Function: three of these join two flat stainless rings into a rigid cage that guides the fingers of an electrical contact. The cage is never taken apart.

Interfaces, from the part's own axis, which lies 25 mm from the contact's axis:
- rings 1.5 thick, facing surfaces 35 apart and parallel, each with a 3.2 hole;
- garter springs pass 3 mm away on the outer side, both beside the body and just beyond the upper ring;
- the edge of a flat shoulder that presses on the lower ring lies 3 mm away on the inner side;
- nothing may stand more than 2.2 beyond the lower ring, or the contact will not stand on its feet.

A hand may push one ring sideways with 100 N, shared by the three. The setting is indoor air, beside a conductor carrying 630 A at 50 Hz. We use 180,000 a year.

Permanent joints in thin rings, with little room round them, point to riveting the part's own ends. It is turned from soft stainless steel 304 bar, which is non-magnetic and ductile enough to head over.

The body is 5 mm across and 35 long between square shoulders. The shoulders set the ring spacing and overlap each hole by 0.9 mm all round. The springs pass 0.5 mm away. Each tenon is turned to 3.0 to enter its hole easily, and riveting swells it to 3.2.

The finished heads are 4.5 across and 1.5 high with a 1 mm edge radius. They clear the shoulder by 0.75 and end 0.7 short of the feet. Both ends are alike, so the post cannot go in upside down.

Under the 100 N push each post carries a bending moment of 33.3 × 17.5 = 583 N·mm at its ends. In the 3.2 neck that is 181 MPa, just under the yield of soft 304, about 200 MPa. The margin is thin, so a riveted cage has to be tested.

The part in CadQuery (millimetres):

```python
"""Spacer post. As riveted, about its middle."""

import cadquery as cq

RING_T = 1.5
POST_D = 5
POST_L = 35
HOLE_D = 3.2
HEAD_D, HEAD_H, HEAD_R = 4.5, 1.5, 1  # riveted head

post = (
    cq.Workplane("XY")
    .circle(POST_D / 2)
    .extrude(POST_L / 2, both=True)
    .faces(">Z")
    .workplane()
    .circle(HOLE_D / 2)
    .extrude(RING_T)
    .faces("<Z")
    .workplane()
    .circle(HOLE_D / 2)
    .extrude(RING_T)
    .faces(">Z")
    .workplane()
    .circle(HEAD_D / 2)
    .extrude(HEAD_H)
    .faces("<Z")
    .workplane()
    .circle(HEAD_D / 2)
    .extrude(HEAD_H)
    .faces("<Z or >Z")
    .edges()
    .fillet(HEAD_R)
)

result = post
```
